- Sits between a vacuum fan and the tray from which it draws air, in the emptying base of a robot vacuum. It seals the joint, centres the fan's top and keeps its vibration out of the plastic.
- Datum: the fan's axis and the top face of its steel rim.
- Fan rim: 104 mm outside, with a rounded 4 mm edge; straight for more than 30 below the top. The air inlet needs the middle 80 mm free.
- Tray: a flat face 5 above the datum. A collar of 112.2 mm inside diameter hangs from it to 1 below the datum.
- The fan weighs 1.2 kg and stands on its own mount. When the inlet is blocked, 18 kPa pulls it up against the tray with about 150 N.
- Runs warm, for 15 seconds at a time, about once a day.
- It must go on by hand. Yearly need: 500,000.

One ring does all three jobs if it is soft and grips the fan. I press it from EPDM rubber, which stands warmth and ageing and damps the motor's hum.

Its section is an upside-down L. The skirt is 8 mm deep. Its upper half faces the rim's rounded edge, so it hugs the straight rim for the lower 4 mm. Its bore is 103.6 mm on a 104 mm rim, so it stretches slightly and stays put while the tray is lowered on. The outside is 112 mm, which just enters the tray's collar and centres the fan.

The lip on top reaches in to 92 mm, well clear of the inlet. It is 5.8 mm thick in a gap of 5, a squeeze of 0.8 mm or 14%, so it seals before the fan starts. Suction then pulls the fan up and presses the joint tighter.

Steel and plastic never touch. With no undercut, the ring comes out of a plain two-part mould.

CAD program (CadQuery, mm):

```python
"""Fan seal. Centres the fan's rim, and seals it to the tray.

The fan's axis is the Z axis, and the top face of its rim lies at z = 285; the tray's flat face is at z = 290.
"""

import cadquery as cq

PLENUM_Z = 290
FAN_D = 104
FAN_Z = (163, 285)

r, z = FAN_D / 2, FAN_Z[1]
result = (
    cq.Workplane("XZ")
    .polyline([
        (r - 0.2, z - 8),
        (r + 4, z - 8),
        (r + 4, PLENUM_Z + 0.8),
        (r - 6, PLENUM_Z + 0.8),
        (r - 6, z),
        (r - 0.2, z),
    ])
    .close()
    .revolve(360, (0, 0, 0), (0, 1, 0))
)
```
